Please size the beam that joins a rotor pod to its folding root. Both ends clamp on 25 mm outside diameter. Measured along the beam from its inner end, the root grips the first 48.5 mm and has a 2.4 mm blind rivet on top at 37 mm. The pod needs the beam to end at 236 mm, and enters it with a 3 mm peg above and another below, at 219 mm. The rotor's axis is at 266 mm.

The proof load is 48 N upward at the rotor. Three motor leads run inside. The aircraft flies, so mass counts, and the kit is sold on price. It is used outdoors. 4,000 a year.

The neighbours set diameter, length and hole positions; wall and material are left to choose. Carbon would do, but aluminium 6061-T6 tube is cheaper, and with a 0.5 mm wall this piece weighs only about 25 g.

The worst section is at the root's mouth, 217.5 mm from the rotor. The section modulus is 231 mm³, so the stress is 48 x 217.5 / 231 = 45 MPa, far below the alloy's yield. The rotor end bends by about 0.8 mm. The 24 mm bore leaves ample room for the leads.

The tube is sawn to 236 mm and drilled through one wall at a time: 2.6 mm for the rivet, and 3.3 mm above and below for the pegs. The holes are then deburred, and the bore's edge at each end is broken by about 0.2 mm, so that the motor leads don't chafe through in flight. Black anodising protects it outdoors.

CAD program (FreeCAD, mm):

```python
"""Side arm tube."""

import FreeCAD as App
import Part
from FreeCAD import Vector

TUBE_D, TUBE_WALL = 25, 0.5  # outside diameter and wall
SIDE_TUBE_L = 236
PEG_HOLE = 3.3
TUBE_STOP = -2
RIVET_X = 35
RIVET_HOLE = 2.6
POD_TUBE_END = -30
POD_PEG_X = -47


def arm_holes(length):
    """For the root's rivet and the pod's two pegs."""
    return [(RIVET_X - TUBE_STOP, 0, RIVET_HOLE), *[(length - POD_TUBE_END + POD_PEG_X, angle, PEG_HOLE) for angle in (0, 180)]]


d = TUBE_D
wall = TUBE_WALL
length = SIDE_TUBE_L
holes = arm_holes(SIDE_TUBE_L)

origin = Vector(0, 0, 0)
x_axis = Vector(1, 0, 0)

outer = Part.makeCylinder(d / 2, length, origin, x_axis)
inner = Part.makeCylinder(d / 2 - wall, length, origin, x_axis)
tube = outer.cut(inner)
tube.rotate(origin, x_axis, 90)  # keeps the seams clear of the holes

for x, angle, hole in holes:
    drill = Part.makeCylinder(hole / 2, d / 2, Vector(x, 0, d / 4))
    drill.rotate(origin, x_axis, angle)
    tube = tube.cut(drill)

result = tube
Part.show(result)
```
